- Job: in the keypad of a rack controller, hold seven metal snap domes in place between the key board and the embossed film that the user presses.
- Datum: centre of the board's front face, x to the right, y up.
- Key board: 102 × 36 mm, corner radius 2.5 mm. It lies in a pocket of 102.4 × 36.4 mm, its face 0.2 mm below the film's flat underside.
- Domes: 10 mm across, rim 0.1 mm thick. Upper row, y = 6.9 mm: x = −38.5, −22.5 and −4.3 mm. Lower row, y = −6.9 mm: x = −38.5, −22.5, 16.1 and 36.5 mm.
- The film is raised over each key and closes down around it, which traps air.
- Fixing: the part is glued to the board's face, and the embossed film to the part.
- Motion: each key sinks 0.35 mm at about 3 N and must spring back.
- The board carries bare contacts. The front is wiped with a damp cloth, at 5 to 40 °C.
- 400 a year.

Seven domes have to stay centred on their contacts in a gap only 0.2 mm high, so the part is a single polyester film, 0.2 mm thick including the adhesive on both faces. It does not conduct, so it can lie directly on the board beside the bare contacts, and laser cutting needs no die at 400 a year.

The outline repeats the board's 102 × 36 mm and leaves 0.2 mm to the pocket all round. Each dome sits in a 10.4 mm hole. That lets it wander 0.2 mm at most and leaves its rim room to spread as it flattens. The film is twice as thick as the rim, so the hole's edge holds it.

A pressed key squeezes the air under it. A 1 mm wide channel therefore joins the holes of each row, so the air moves to the neighbouring keys. The channels end in the outermost holes and never reach the film's edge. At least 5.9 mm of closed film remains there against moisture and dust.

The part in CadQuery (millimetres):

```python
"""Spacer film.

The origin is the middle of the controller's front panel, with z = 0 on the key board's face.
The board's centre, the datum of the brief, lies at x = -78, y = -19.8.
"""

import cadquery as cq


def grid(dx, dy, at=(0, 0)):
    return [(at[0] + i * dx / 2, at[1] + j * dy / 2) for i in (-1, 1) for j in (-1, 1)]


FILM_R = 2.5
SPACER_T = 0.2
KEY_LEFT, KEY_TOP, KEY_ROW, ARROW_W, COMMAND_W = -124.5, -6, 13.8, 16, 20.4
ARROWS = grid(ARROW_W, KEY_ROW, (KEY_LEFT + ARROW_W, KEY_TOP - KEY_ROW))
COMMANDS = [(KEY_LEFT + 2 * ARROW_W + (i + 0.5) * COMMAND_W, KEY_TOP - row * KEY_ROW) for i, row in enumerate((0.5, 1.5, 1.5))]
KEYS = ARROWS + COMMANDS
DOME_D = 10
DOME_PLAY = 0.2
DOME_VENT = 1
KEYBOARD_AT = (-78, KEY_TOP - KEY_ROW)
KEYBOARD = (102, 36)


def holes(points, d):
    """Round holes through the film."""
    return cq.Workplane("XY").pushPoints(points).circle(d / 2).extrude(SPACER_T)


film = (
    cq.Workplane("XY")
    .center(*KEYBOARD_AT)
    .rect(*KEYBOARD)
    .extrude(SPACER_T)
    .edges("|Z")
    .fillet(FILM_R)
    .cut(holes(KEYS, DOME_D + 2 * DOME_PLAY))
)
for x, h in COMMANDS[::2]:  # the domes of a row share their air
    left = ARROWS[0][0]
    vent = cq.Workplane("XY").center((left + x) / 2, h).rect(x - left, DOME_VENT).extrude(SPACER_T)
    film = film.cut(vent)

result = film
```
